- Role: the base plate of a welded aluminium pedestal that carries two robot arms; it bolts the pedestal to the robot's deck.
- Datum: the deck's top face, at the pedestal's axis. x runs across the robot, y fore and aft.
- Deck: 25 mm thick, with a locating hole of 80 mm. Eight M10 screws come up from below at x = ±90 and y = ±22 and ±66, and stand 15 mm proud. The free area on top is 232 by 184 mm.
- Above: a square column, 120 mm with a 6 mm wall. Ribs at x = ±38 reach to y = ±82.
- Two cable bundles with plugs of 22.6 by 10 mm, and three 4 mm cables, pass up the middle.
- Load: 1,540 N·m fore and aft when both arms' brakes slip.
- The underside is the reference from which the arms' pads are machined.
- Yearly need: 20.

The underside must be true after welding, when the plate has pulled. So the foot is sawn from 6061 plate and welded to column and ribs, and only then are underside, spigot and bore milled in one set-up.

It measures 220 by 170 mm, which holds the bolts and the ribs' toes and stays within the deck's free area. At 15 mm thick it gives the M10 screws their full 15 mm of thread, so there are no nuts to fit and hold on top while the screws are tightened from below. If the pedestal tips about its front or rear edge, the farthest screws take about 3.0 kN each. The screws stand 30 mm out from the column's face, away from the metal that its weld softens most.

A spigot 79.9 mm across and 4 high locates the pedestal in the deck with 0.1 mm of play. The 66 mm bore lets the plugs through, and leaves the spigot a 7 mm wall.

The model, in CadQuery:

```python
"""Pedestal foot."""

import cadquery as cq

SLIP = 0.1
PEDESTAL = (220, 170, 15)
PEDESTAL_SPIGOT = 80
PEDESTAL_BOLTS = [(x, y) for x in (-90, 90) for y in (-66, -22, 22, 66)]
PEDESTAL_BORE, SPIGOT_HIGH = 66, 4

result = (
    cq.Workplane("XY")
    .box(*PEDESTAL, centered=(True, True, False))
    .faces("<Z")
    .workplane(origin=(0, 0, 0))
    .circle((PEDESTAL_SPIGOT - SLIP) / 2)
    .extrude(SPIGOT_HIGH)
    .faces(">Z")
    .workplane(origin=(0, 0, 0))
    .hole(PEDESTAL_BORE)
    .faces(">Z")
    .workplane(origin=(0, 0, 0))
    .pushPoints(PEDESTAL_BOLTS)
    .hole(10)
)
```
